- The springy filling of one padded roll in a ring tray. Ring bands, 2 to 8 mm wide, are pushed down between neighbouring rolls and held there by squeeze alone.
- Datum: z = 0 on the card under the rolls, x = 0 at mid-length, y = 0 on the roll's centreline.
- Neighbouring rolls: centrelines at y = ±16.375 mm. Each roll wears 0.5 mm cloth, with its edges turned in underneath.
- End blocks: faces at x = ±95.5 mm.
- Covered strips lie across the roll ends from x = ±90.5 mm outwards, undersides at z = 14.5 mm. They should press lightly on the rolls.
- Slots must be shut at rest. An 8 mm band pushes 4 mm into the roll on either side of it.
- The top must guide a band into the slot.
- Eight per tray: 240,000 a year.

Inside its own cloth the filling has 16.375 - 1 = 15.375 mm. I cut it 16.3 mm wide, so it sits squeezed by 5.7% and holds the slots shut for the narrowest band. An 8 mm band takes it to 11.4 mm, 30% under its free width, which soft PU foam of 35 kg/m³ can give and recover from. Such bands on both sides leave 7.4 mm, to be tried on a sample.

The height is 14 mm. With cloth above and below, the crown reaches z = 15 mm, so the end strips press it down by 0.5 mm. The crown is an arc that rises 2 mm, and its R3 shoulders make a funnel over each slot. The feet are R1, so that the cloth folds round them.

The section is the same all along. It is contour-cut as a profile and sawn to 190 mm, 0.5 mm clear of each end block.

CAD program (CadQuery, mm):

```python
"""Roll core. Here z = 0 is the foam's underside; the cloth turned in below it puts that at z = 0.5 from the card."""

import cadquery as cq

LENGTH = 225
VELVET = 0.5
WALL = 4
RIM = WALL + 2 * VELVET
BOARD = 1
CARD_PLAY = 1  # the rolls and the card under them are this much shorter than the room between the end blocks
COVERED = BOARD + 2 * VELVET
LONG_LINER_L = LENGTH - 2 * RIM
ROOM_L = LONG_LINER_L - 2 * COVERED
BLOCK_W = 10  # of the end block, which carries the covered strip across the roll ends
CORE_W, CORE_H = 16.3, 14  # of the free foam, which is drawn into the velvet that it presses
CROWN_RISE, SHOULDER_R = 2, 3
FOOT_R = 1
PACK_L = ROOM_L - 2 * BLOCK_W - CARD_PLAY  # the ends lie under the end strips


def roll_section(width):
    """The foam of one roll: upright flanks, and a crown whose shoulders lead a ring into the slot."""
    half, flank = width / 2, CORE_H - CROWN_RISE
    return (
        cq.Sketch()
        .segment((-half, flank), (-half, 0))
        .segment((half, 0))
        .segment((half, flank))
        .arc((half, flank), (0, CORE_H), (-half, flank))
        .assemble()
        .vertices(">Y")
        .fillet(SHOULDER_R)
        .reset()
        .vertices("<Y")
        .fillet(FOOT_R)
        .reset()
    )


core = (
    cq.Workplane("YZ", origin=(-PACK_L / 2, 0, 0))
    .placeSketch(roll_section(CORE_W))
    .extrude(PACK_L)
)

result = core
```
